- Fixes a model boat's motor and shaft housing to the hull floor, which is polystyrene about 2 mm thick and must not be pierced.
- Datum: the shaft axis where it meets the back of the motor's mounting plate. There it is about 24 mm above the floor, and it rises forward by 12°.
- The plate is held by two M4 screws, 28 mm to either side of the axis. They are driven from the front and must find fixed threads.
- The housing's flange, 38 mm across, lies directly behind the plate and has to draw out forward.
- The floor is flat from under the plate forward. A battery tray begins about 72 mm ahead.
- Loads: 10 N of thrust, 0.15 N m of motor torque and the weight of a 0.28 kg motor, with knocks.
- Bilge water is possible.
- One per boat, 200 a year.

The housing has to pass through the bracket, so the upright is a fork. Its notch is 40 mm wide, 1 mm clear of the flange on each side, and leaves two prongs of 17 mm. Each holds a self-clinching M4 nut, so nothing has to be held from behind. The nuts' holes are 5.4 mm (+0.08, −0); at 5.35 mm they would be 0.05 mm too small for the shank to enter freely.

The prongs stand square to the shaft, leaning aft by 12°. One bend across both joins them to a foot that runs 46 mm forward on the flat floor, short of the battery tray. The foot is bonded, since screws would pierce the hull. Three 12 mm holes let the adhesive key through it. Bonded down while screwed to the finished drive line, the bracket takes its exact position from that.

It is laser-cut from 2 mm 5052 aluminium, which bends without cracking at a 2 mm radius. Thrust bends the prongs by 10 × 24 / (34 × 2² / 6) = 11 MPa, so stiffness in knocks matters more than strength.

The part in FreeCAD (millimetres):

```python
"""Motor bracket. A fork round the housing. It is bonded down while screwed to the drive line, which so is its jig; the adhesive keys through the foot.

Drawn in the boat's frame: x to starboard, y forward from the transom, z up from the underside of the propeller guard. The brief's datum lies at (0, 205.9, 59.5)."""

import math
import FreeCAD as App
import Part
from FreeCAD import Vector


def tan(degrees):
    return math.tan(math.radians(degrees))


SIDES = (1, -1)  # starboard, port
HULL_WALL = 2.1
BEND_R = 2  # inner radius of the bend
KEEL_Z = 33
FLOOR_Z = KEEL_Z + HULL_WALL
SHAFT_ANGLE, PROP_Y, PROP_Z = 12, 67, 30
SHAFT = App.Placement(
    Vector(0, PROP_Y, PROP_Z),
    App.Rotation(Vector(-1, 0, 0), Vector(0, -tan(SHAFT_ANGLE), 1), Vector(0, 1, tan(SHAFT_ANGLE)), "ZXY"),
)
MOTOR_AT = 144
BRACKET_T, BRACKET_W, BRACKET_TOP, BRACKET_FOOT, BRACKET_NOTCH = 2, 74, 9, 46, (40, 14)  # the notch's width, and how far it runs into the foot
BRACKET_R, BRACKET_HOLE, BRACKET_HOLE_X = 6, 12, 28
PLATE_AT = MOTOR_AT - BRACKET_T
CLINCH_NUT = (7.9, 2, 5.4, 0.9)
CLINCH_HOLE = CLINCH_NUT[2]  # +0.08, -0, so that the nut's shank enters freely


def pos(x, y, z=0):
    return App.Placement(Vector(x, y, z), App.Rotation())


def bore(place, d, depth=10):
    """A hole along the place's z, as deep to either side."""
    return Part.makeCylinder(d / 2, depth, Vector(0, 0, -depth / 2)).transformed(place.toMatrix())


def bent(line, width, thick, radius=BEND_R):
    """Aluminium strip bent along its middle line in the YZ plane, half its width to either side."""
    start, knee, end = line
    # unit normals of the two legs, towards the inside of the bend
    n1 = Vector(1, 0, 0).cross(knee - start).normalize()
    n2 = Vector(1, 0, 0).cross(end - knee).normalize()
    centre = knee + (n1 + n2) * ((radius + thick / 2) / (1 + n1.dot(n2)))
    middle = (n1 + n2).normalize()
    outer, half = radius + thick, thick / 2

    points = [
        start - n1 * half,
        centre - n1 * outer,
        centre - n2 * outer,
        end - n2 * half,
        end + n2 * half,
        centre - n2 * radius,
        centre - n1 * radius,
        start + n1 * half,
    ]
    profile = Part.Wire([
        Part.LineSegment(points[0], points[1]).toShape(),
        Part.Arc(points[1], centre - middle * outer, points[2]).toShape(),
        Part.LineSegment(points[2], points[3]).toShape(),
        Part.LineSegment(points[3], points[4]).toShape(),
        Part.LineSegment(points[4], points[5]).toShape(),
        Part.Arc(points[5], centre - middle * radius, points[6]).toShape(),
        Part.LineSegment(points[6], points[7]).toShape(),
        Part.LineSegment(points[7], points[0]).toShape(),
    ])
    profile.translate(Vector(-width / 2, 0, 0))
    return Part.Face(profile).extrude(Vector(width, 0, 0))


PLATE_HOLES = [pos(s * BRACKET_HOLE_X, 0) for s in SIDES]
BRACKET_FACE = SHAFT * pos(0, 0, PLATE_AT - BRACKET_T / 2)
_top, _mid = BRACKET_FACE.multVec(Vector(0, BRACKET_TOP, 0)), BRACKET_FACE.Base
_knee = Vector(0, _mid.y + (_mid.z - FLOOR_Z - BRACKET_T / 2) * tan(SHAFT_ANGLE), FLOOR_Z + BRACKET_T / 2)
_end = _knee + Vector(0, BRACKET_FOOT, 0)
BRACKET_LINE = [_top, _knee, _end]
CLINCH_NUTS = [BRACKET_FACE * place for place in PLATE_HOLES]

wide, into = BRACKET_NOTCH
bracket = bent(BRACKET_LINE, BRACKET_W, BRACKET_T)

notch = Part.makeBox(
    wide, 2 * BRACKET_FOOT, BRACKET_W,
    Vector(-wide / 2, _knee.y + into - 2 * BRACKET_FOOT, FLOOR_Z - BRACKET_T),
)
upright = [e for e in notch.Edges if e.BoundBox.ZLength > BRACKET_W / 2]
bracket = bracket.cut(notch.makeFillet(BRACKET_R, upright))

# the corners of the fork's tips and of the foot's forward end
short = [e for e in bracket.Edges if abs(e.Length - BRACKET_T) < 0.01]
corners = [e for e in short if e.CenterOfMass.z > _top.z - 0.01 or e.CenterOfMass.y > _end.y - 0.01]
bracket = bracket.makeFillet(BRACKET_R, corners)

holes = [bore(place, CLINCH_HOLE) for place in CLINCH_NUTS]
holes += [bore(pos(x, _knee.y + (BRACKET_FOOT + into) / 2, FLOOR_Z), BRACKET_HOLE) for x in (-wide / 2, 0, wide / 2)]
for hole in holes:
    bracket = bracket.cut(hole)

result = bracket
Part.show(result)
```
